Our floor robot has a touch display under its top plate, and the display needs a cover that people can read through and press. The plate is 3 mm thick and is held to the deck below by double-sided tape. Its opening is 76.3 x 54.3 mm at the foot with 14.15 mm corners, and the sides lean in 1° going up. Take the opening's centre as datum, y to the rear. Underneath, the deck is cut out over 51 x 42 mm about the same centre. The rest is a flat ledge, with a round recess 9 mm wide and 0.6 mm deep at x 32, y 12. The LCD lies 0.5 mm below the ledge. Three touch springs, 9 mm across, press on the cover from below at x -16, 0 and 16, y -14. Fingers should find them without looking. The electronics should not show when the display is off. 50,000 a year.

The cover must be clear enough for an LCD, tough under a finger and dark when idle, so it is smoke-tinted PC, injection moulded.

It is 76 x 54 mm at the foot with 14 mm corners, which leaves a gap of 0.15 mm all round. Its sides lean 1° like the opening's, so the gap stays even to the top and the part leaves its mould. At 3 mm thick, and on tape as thick as the plate's, it ends flush with the plate.

Three round wells, 12 mm wide and 1 mm deep, lie over the springs. They guide the finger and leave 2 mm of plastic between it and the spring.

The margin on the ledge is 12.5 mm at the ends and 6 mm along the sides, enough for double-sided tape. The gate goes on the underside of that margin, over the round recess, so its stub neither shows nor lifts the lens.

The model, in build123d:

```python
"""Display lens. The centre of the plate's opening is at x 0, y -104, and the lens's foot is at z 87."""

from build123d import *

DRAFT = 0.6
DECK_Z = 87
PLATE_T = 3
DISPLAY_Y = -104
KEY_X = (-16, 0, 16)
KEY_Y = -14
LENS = (76, 54)


def rect(x0, x1, y0, y1, r=0):
    with BuildSketch() as sketch:
        with Locations(((x0 + x1) / 2, (y0 + y1) / 2)):
            RectangleRounded(abs(x1 - x0), abs(y1 - y0), r) if r else Rectangle(abs(x1 - x0), abs(y1 - y0))
    return sketch.sketch


def discs(d, *places):
    with BuildSketch() as sketch:
        with Locations(*(places or [(0, 0)])):
            Circle(d / 2)
    return sketch.sketch


def drafted(outlines, z0, z1, draft=None, on=Plane.XY):
    """Prisms that narrow from z0 toward z1. Those up to 3 mm high stay straight unless a draft is given."""
    draft = (DRAFT if abs(z1 - z0) > 3.01 else 0) if draft is None else draft
    solids = []
    for face in [f for outline in (outlines if isinstance(outlines, list) else [outlines]) for f in outline.faces()]:
        solid = Solid.extrude(Pos(0, 0, z0) * face, (0, 0, z1 - z0))
        if draft:
            solid = solid.draft([f for f in solid.faces() if abs(f.normal_at().Z) < 0.01], Plane((0, 0, z0), z_dir=(0, 0, z1 - z0)), draft)
        solids.append(on.location * solid)
    return solids


def pad(outlines, z0, z1, draft=None, on=Plane.XY):
    add(drafted(outlines, z0, z1, draft, on))


def pocket(outlines, z0, z1, draft=None, on=Plane.XY):
    add(drafted(outlines, z0, z1, draft, on), mode=Mode.SUBTRACT)


def bore(d, places, z0, z1, on=Plane.XY):
    pocket(discs(d, *places), z0, z1, 0, on)


def lens_outline(by=0):
    return rect(-LENS[0] / 2 - by, LENS[0] / 2 + by, DISPLAY_Y - LENS[1] / 2 - by, DISPLAY_Y + LENS[1] / 2 + by, 14 + by)


with BuildPart() as lens:
    pad(lens_outline(), DECK_Z, DECK_Z + PLATE_T, 1)
    bore(12, [(x, DISPLAY_Y + KEY_Y) for x in KEY_X], DECK_Z + PLATE_T - 1, DECK_Z + PLATE_T)  # finger wells of the touch keys

result = lens.part
```
